A friction brake keeps a lift arm from drifting round its post, and this piece guides its pad. The pad is 13.9 mm round and 73 mm long, and points at the axis of an 80 mm drum, on which it rubs with 480 N of friction. Behind it come 11 mm of disc springs, 12.5 mm across and pressing with 1.6 kN, then an M16 × 16 set screw whose outer end stands 140 mm from the drum's axis. The piece is welded to a round steel housing, 150 mm outside and 110 mm inside, through a 22 mm hole. Pads wear, so they must come out from the rear without taking the arm apart. Sixty a year are needed.

Pad, springs and screw share one straight hole, so a turned S235 boss will do. The hole is reamed to 14 mm, which is also the core of an M16 thread. Pad and springs therefore pass through the thread, and a new pad goes in once the screw is out.

Friction pushes the pad's tip sideways, so I guide it close to the drum. A 21.8 mm spigot, 30 mm long, goes through the 20 mm wall and on for 10 mm, ending 5 mm from the drum. It also locates the boss for welding.

Outside the housing the boss is 32 mm thick, which leaves a shoulder of 5 mm round the spigot for the weld, and 8 mm of wall round the thread. This outer part is 65 mm long, so the screw ends flush. The thread is 20 mm deep, 4 more than the screw, to follow the wear.

The model, in OpenSCAD:

```openscad
// Drag boss. z = 0 is the housing's outside, 75 mm from the drum's axis; +z points away from the drum.

$fn = 96;

BREAK = 0.5;
WELD_PLAY = 0.2;
SLEW_HOUSING_D = 150;
DRAG_REACH = 140;
DRAG_BOSS_D = 32;
DRAG_SPIGOT_D = 22;
DRAG_SPIGOT_L = 30;
DRAG_SCREW = 16;
DRAG_THREAD_L = 20;
DRAG_BORE = 14;
TOP_CHAMFER = 2;

top = DRAG_REACH - SLEW_HOUSING_D / 2;
spigot = DRAG_SPIGOT_D - WELD_PLAY;

rotate_extrude()
    polygon([
        [DRAG_BORE / 2, -DRAG_SPIGOT_L],
        [spigot / 2 - BREAK, -DRAG_SPIGOT_L],
        [spigot / 2, -DRAG_SPIGOT_L + BREAK],
        [spigot / 2, 0],
        [DRAG_BOSS_D / 2, 0],
        [DRAG_BOSS_D / 2, top - TOP_CHAMFER],
        [DRAG_BOSS_D / 2 - TOP_CHAMFER, top],
        [DRAG_SCREW / 2, top],
        [DRAG_SCREW / 2, top - DRAG_THREAD_L],
        [DRAG_BORE / 2, top - DRAG_THREAD_L]
    ]);
```
